On this drone each landing skid is tied to an arm by a slanting brace. We need the fitting on the skid that takes the brace's lower end. 200 a year.

Take the skid's axis as datum. The skid is a carbon tube, 18 mm outside, slid in lengthwise during assembly and then fixed for good. The brace's pin lies parallel to it, 30 mm away. The brace ends in a tongue 6 mm thick, whose corners reach 8.9 mm from the pin's centre. Behind the tongue, 8 mm from that centre, the brace thickens to its full 16 mm. The ball-lock pin is 5 mm in diameter with a 15 mm grip, and staff pull it by hand each time the aircraft is folded. Two steel bushes are in stock for it: 5 mm bore, 7 mm outside, 4 mm long.

In a hard landing the brace pushes with 275 N toward the skid; sideways slip the other way pulls with about 65 N. Expect wet grass, grit and -20 to 55 °C.

Two hundred a year, a ring one way and a fork the other: I print it in PA12 from nylon powder, which resists wet and knocks and needs no tool.

The ring is 30 mm long with an 18.3 mm bore and a 2.35 mm wall. A 2 mm cross hole takes a pin that centres the skid. A second 2 mm hole lets glue in once the skid is in place.

The fork is 14.7 mm wide, just inside the pin's 15 mm grip. Its 6.4 mm gap gives the tongue 0.2 mm a side and runs 10.5 mm past the pin, so the tongue's corners clear when it swings.

That leaves ears 4.15 mm thick. They end 7 mm from the pin's centre, 1 mm short of where the brace thickens. Nylon would wear under a pin pulled so often, so they are bored 7.2 mm for the steel bushes, which are glued in with 0.1 mm of glue all round, or they would come out with the pin. Half of 275 N on a bush's 7 × 4 mm is 4.9 MPa, low for PA12.

The model, in FreeCAD:

```python
"""Brace tee. Its ears take steel bushes for the ball-lock pin; a cross pin centres the skid in it."""

import FreeCAD as App
import Part
from FreeCAD import Vector

PRINT_PLAY = 0.3
SKID_D = 18
EYE_TONGUE = 6
TEE_WALL = 2.5
BRACE_FOOT = 30
FORK_WIDTH, FORK_GAP, FORK_R, COLLAR_LENGTH = 14.7, EYE_TONGUE + 0.4, 7, 30
FORK_BUSH_D = 7
GLUE_HOLE = 2
CROSS_PIN_D = 2
AHEAD = Vector(-1, 0, 0)
ASTERN = Vector(1, 0, 0)


def fork(reach, hole, ring_d, ring_at, ring_along, ring_length):
    """A ring round a tube, with a fork for the brace whose pin lies reach away along z."""
    y = -FORK_WIDTH / 2
    foot_left, foot_right = Vector(-FORK_R, y, 0), Vector(FORK_R, y, 0)
    eye_left, eye_right = Vector(-FORK_R, y, reach), Vector(FORK_R, y, reach)
    profile = Part.Wire([
        Part.LineSegment(foot_left, foot_right).toShape(),
        Part.LineSegment(foot_right, eye_right).toShape(),
        Part.Arc(eye_right, Vector(0, y, reach + FORK_R), eye_left).toShape(),
        Part.LineSegment(eye_left, foot_left).toShape(),
    ])
    fitting = Part.Face(profile).extrude(Vector(0, FORK_WIDTH, 0))
    fitting = fitting.cut(Part.makeCylinder(hole / 2, 2 * FORK_WIDTH, Vector(0, -FORK_WIDTH, reach), Vector(0, 1, 0)))
    gap = Part.makeBox(4 * FORK_R, FORK_GAP, 3 * FORK_R,
                       Vector(-2 * FORK_R, -FORK_GAP / 2, reach - 1.5 * FORK_R))
    fitting = fitting.cut(gap)
    ring = Part.makeCylinder(ring_d / 2 + TEE_WALL, ring_length, ring_at, ring_along)
    fitting = fitting.fuse(ring).removeSplitter()
    return fitting.cut(Part.makeCylinder((ring_d + PRINT_PLAY) / 2, ring_length, ring_at, ring_along))


tee = fork(BRACE_FOOT, FORK_BUSH_D + 0.2, SKID_D, Vector(0, -COLLAR_LENGTH / 2, 0), Vector(0, 1, 0), COLLAR_LENGTH)
tee = tee.cut(Part.makeCylinder(CROSS_PIN_D / 2, 2 * SKID_D, Vector(-SKID_D, 0, 0), ASTERN))
tee = tee.cut(Part.makeCylinder(GLUE_HOLE / 2, SKID_D, Vector(0, COLLAR_LENGTH / 4, 0), AHEAD))

result = tee
Part.show(result)
```
